This part closes the lower end of a hydraulic cylinder and hinges it; 120 a year. z runs up the cylinder from the hinge pin, whose axis lies along y.

- Hinge: 25 mm pin, whose nut draws the lugs onto a sleeve between them, 46.22 mm long and 29.96 mm outside. The mating knuckle, 46 mm wide over its bush flanges, has a round end of radius 33.5 and swings 67 degrees.
- Barrel: 50 mm outside, 40 bore, ending at z = 86, sealed by an O-ring on its outside.
- Four M10 tie rods, at x and y = ±31, each with 15 mm of thread in the part.
- Cushion: a 28.94 mm spear comes down to z = 56 through a floating bush 8 mm long, 39 mm outside with a 42.4 mm rim. The barrel's end keeps the bush in.
- Oil: an 8 mm way in the +x side at z = 66, with four M6 screws at y = ±17, z = 66 ±16.
- A throttle cartridge M10 x 1, 23 mm long, and an M6 air bleed.
- Load: 20 kN push and 10 kN pull at the working 160 bar, 31 kN and 16 kN at the 250 bar at which the cylinder's relief valves open, 500 bar in the cushion.

Hinge, barrel seat and oil ways have to stay in line under 500 bar, so head and clevis are one piece, milled from a C45 block with no weld.

The head is 85 mm square and 54 mm long. The barrel sits 10 mm deep. Below it a 43 mm pocket lets the bush float 0.3 mm all round. Behind the bush the bore opens to 34.5 mm, where port and throttle come in. It ends 11 mm above the clevis gap. Even if the cushion's full 500 bar reached that floor, it would see only 0.75 x 50 x (17.25/11)² = 92 MPa as a clamped plate.

The lugs have a radius of 36 mm and are 12.35 mm thick. The gap is 46.3 mm, 0.3 more than the knuckle, and its floor at z = 42 clears the round end by 8.5 mm. The nut pulls each lug in by 0.04 mm to meet the sleeve, which leaves the knuckle 46.22 - 46 = 0.22 mm of play. The gap is finished in one set-up and both lugs are reamed in line, so the pin goes through freely. Their inner edges are bevelled to lead the knuckle in.

Throttle and bleed sit on the side opposite the port. A 2.5 mm drilling leads to each from the pocket's rim, so the bleed lets the air out from the piston's side of the bush.

CAD program (build123d, mm):

```python
"""Rear head."""

import math
from collections import namedtuple
from build123d import *

UP = (Align.CENTER, Align.CENTER, Align.MIN)
DOWN = (Align.CENTER, Align.CENTER, Align.MAX)
X, Y, Z = Vector(1, 0, 0), Vector(0, 1, 0), Vector(0, 0, 1)
SIDES = (-1, 1)
LEAD = 0.8  # lead-in chamfer of bores, pins and spigots
DRILL_ANGLE = 140
PITCH = {3: 0.5, 4: 0.7, 5: 0.8, 6: 1, 10: 1.5, 12: 1.75, 16: 2, 20: 2.5}  # ISO 261 coarse
FINE = 1.5  # pitch of the rod, gland and port threads
CROSS_BUSH_WALL = 2.0  # wall and flange thickness
KNUCKLE_T = 42
THRUST_PLAY = 0.3  # between the bushes' flanges and the lugs
LUG_GAP, LUG_OUT, LUG_R, LUG_BORE = KNUCKLE_T + 2 * CROSS_BUSH_WALL + THRUST_PLAY, 71, 36, 25
LUG_ROOT_R, LUG_CUTTER_R = 3, 9  # left by the cutters
BARREL_OD = 50
HEAD, HEAD_L, HEAD_BEVEL, REAR_Z, FRONT_Z = 85, 54, 2, 42, 556
SOCKET = 10
REAR_TOP, FRONT_TOP = REAR_Z + HEAD_L, FRONT_Z + HEAD_L
BARREL_Z, BARREL_TOP = REAR_TOP - SOCKET, FRONT_Z + SOCKET
MID_Z = (BARREL_TOP + BARREL_Z) / 2 - 2
TIE_AT = 31
TIE_THREAD = 10
TIE_IN_HEAD = 15
CUSHION_L = 30
CUSHION_D = 29
BUSH_L = 8
BUSH_POCKET_D = 43
BUSH_FLOAT = 0.3
LEDGE_D, CUSHION_LAND, REAR_POCKET = CUSHION_D + 2, 11, CUSHION_L + 3
BYPASS_R, BYPASS_D = BUSH_POCKET_D / 2, 2.5
BLEED_Y = 14
BLEED_D = 2.5
SMALL_DEEP = 16
THROTTLE_THREAD, THROTTLE_THREAD_L, THROTTLE_L, THROTTLE_D = 10, 10, 23, 3  # cartridge M10 x 1, tightened on its foot
GLAND_THREAD = 36
GLAND_SPIGOT = 19
PORT_REACH = 258
PORT_SCREW_Y = 17
PORT_SCREW_Z = 16
OIL_D = 8
Drilling = namedtuple("Drilling", "at way d depth kind thread thread_depth pitch", defaults=("blind", 0, 0, 0))


def corners(a, b):
    return [(i * a, j * b) for i, j in ((1, 1), (-1, 1), (-1, -1), (1, -1))]


def tapped(at, way, thread, depth, pitch=0, through=False):
    """A tapped hole; a blind one is drilled three pitches deeper than its thread."""
    pitch = pitch or PITCH[thread]
    return Drilling(at, way, round(thread - pitch, 1), depth + (0 if through else 3 * pitch), "through" if through else "blind", thread, depth, pitch)


def drill(holes):
    """Cuts drillings from the part in hand. kind: blind (ends in the drill's point), flat, bored (flat), through, reamed (through) or sized (reamed in a deeper hole)."""
    for hole in holes:
        with Locations(Plane(hole.at, z_dir=hole.way)):
            Cylinder(hole.d / 2, hole.depth, align=UP, mode=Mode.SUBTRACT)
            if hole.thread:
                Cylinder(hole.thread / 2, hole.thread_depth, align=UP, mode=Mode.SUBTRACT)
            if hole.kind == "blind":
                with Locations((0, 0, hole.depth)):
                    Cone(hole.d / 2, 0, hole.d / 2 / math.tan(math.radians(DRILL_ANGLE / 2)), align=UP, mode=Mode.SUBTRACT)


def seat(at, way, d, depth, lead=LEAD, through=False):
    """Cuts a bored seat, with a lead-in at each open end."""
    with Locations(Plane(at, z_dir=way)):
        Cylinder(d / 2, depth, align=UP, mode=Mode.SUBTRACT)
        Cone(d / 2 + lead, d / 2, lead, align=UP, mode=Mode.SUBTRACT)
        if through:
            with Locations((0, 0, depth)):
                Cone(d / 2, d / 2 + lead, lead, align=DOWN, mode=Mode.SUBTRACT)


TIE_SPOTS = corners(TIE_AT, TIE_AT)
BLEED_X = -math.sqrt(BYPASS_R ** 2 - BLEED_Y ** 2)


def head_holes(floor, way, z):
    """Port, bleed and cushion throttle of a head, all at height z, beyond the cushion bush; floor is the barrel's seat, and way leads from it into the head."""
    return [Drilling(Vector(HEAD / 2, 0, z), -X, OIL_D, HEAD / 2 - 12, "through"),
            *[tapped(Vector(HEAD / 2, y, z + dz), -X, 6, 12) for y, dz in corners(PORT_SCREW_Y, PORT_SCREW_Z)],
            *[Drilling(Vector(x, y, floor), Z * way, BYPASS_D, abs(z - floor) + 1.5) for x, y in ((-BYPASS_R, 0), (BLEED_X, BLEED_Y))],
            tapped(Vector(-HEAD / 2, 0, z), X, THROTTLE_THREAD, THROTTLE_THREAD_L + 2, 1)._replace(depth=THROTTLE_L, kind="flat"),
            Drilling(Vector(-HEAD / 2, 0, z), X, THROTTLE_D, HEAD / 2 - 14, "through"),
            tapped(Vector(-HEAD / 2, BLEED_Y, z), X, 6, SMALL_DEEP - 1.5)._replace(depth=SMALL_DEEP),
            Drilling(Vector(SMALL_DEEP - HEAD / 2, BLEED_Y, z), X, BLEED_D, HEAD / 2 - SMALL_DEEP + BLEED_X)]


REAR_HOLES = head_holes(BARREL_Z, -1, MID_Z - PORT_REACH) + [tapped(Vector(x, y, REAR_TOP), -Z, TIE_THREAD, TIE_IN_HEAD + 3) for x, y in TIE_SPOTS]
GLAND_TAP = tapped(Z * FRONT_TOP, -Z, GLAND_THREAD, GLAND_SPIGOT + 1.5, FINE)._replace(depth=FRONT_TOP - BARREL_TOP - CUSHION_LAND, kind="flat")
RECESS_D = GLAND_TAP.d  # behind each cushion bush, where port and throttle open


def head_outline(x_max=HEAD / 2):
    """The square of a head, with its corners broken; x_max is where its +x side lies."""
    with BuildSketch() as outline:
        with Locations(((x_max - HEAD / 2) / 2, 0)):
            Rectangle(x_max + HEAD / 2, HEAD)
        chamfer(outline.vertices(), HEAD_BEVEL)
    return outline.sketch


def lug_outline(pin_z, root_z):
    """A clevis lug seen along its pin."""
    with BuildSketch(Plane.XZ) as outline:
        with Locations((0, pin_z)):
            Circle(LUG_R)
        with Locations((0, (pin_z + root_z) / 2)):
            Rectangle(2 * LUG_R, abs(root_z - pin_z))
    return outline.sketch


def lug_gap(pin_z, floor_z, width=LUG_GAP, root=LUG_ROOT_R):
    """The gap between the lugs, seen from the side."""
    length = abs(pin_z - floor_z) + LUG_R + 2 * root
    with BuildSketch(Plane.YZ) as gap:
        with Locations((0, floor_z + math.copysign(length / 2, pin_z - floor_z))):
            RectangleRounded(width, length, root)
    return gap.sketch


def clevis(pin_z, root_z, floor_z):
    """Adds two lugs, bored in line, to the part in hand; the inner edges of their round ends lead the knuckle in."""
    extrude(lug_outline(pin_z, root_z), amount=LUG_OUT / 2, both=True)
    extrude(lug_gap(pin_z, floor_z), amount=LUG_R, both=True, mode=Mode.SUBTRACT)
    outward = math.copysign(1, pin_z - floor_z)
    for s in SIDES:
        with BuildSketch(Plane.XY.offset(pin_z)) as lead:
            Polygon((LUG_R - LEAD, s * LUG_GAP / 2), (LUG_R + LEAD, s * LUG_GAP / 2), (LUG_R + LEAD, s * (LUG_GAP / 2 + 2 * LEAD)), align=None)
        revolve(lead.sketch, axis=Axis(Z * pin_z, Y * -outward), revolution_arc=180, mode=Mode.SUBTRACT)
        with Locations(*[Plane((side * (LUG_R - LEAD + LUG_CUTTER_R), s * LUG_GAP / 2, pin_z), z_dir=Y * s) for side in SIDES]):  # the cutter's run-out
            Cone(LUG_CUTTER_R, LUG_CUTTER_R - 2 * LEAD, 2 * LEAD, align=UP, mode=Mode.SUBTRACT)
    seat(Vector(0, LUG_OUT / 2, pin_z), -Y, LUG_BORE, LUG_OUT, through=True)


with BuildPart() as head:
    extrude(Pos(0, 0, REAR_Z) * head_outline(), amount=HEAD_L)
    clevis(0, REAR_Z, REAR_Z)
    seat(Z * REAR_TOP, -Z, BARREL_OD, SOCKET)
    seat(Z * BARREL_Z, -Z, BUSH_POCKET_D, BUSH_L, lead=BUSH_FLOAT)
    with Locations((0, 0, BARREL_Z)):
        Cylinder(LEDGE_D / 2, REAR_POCKET, align=DOWN, mode=Mode.SUBTRACT)
    with Locations((0, 0, BARREL_Z - REAR_POCKET)):
        Cylinder(RECESS_D / 2, REAR_POCKET - CUSHION_LAND, align=UP, mode=Mode.SUBTRACT)
    drill(REAR_HOLES)

result = head.part
```
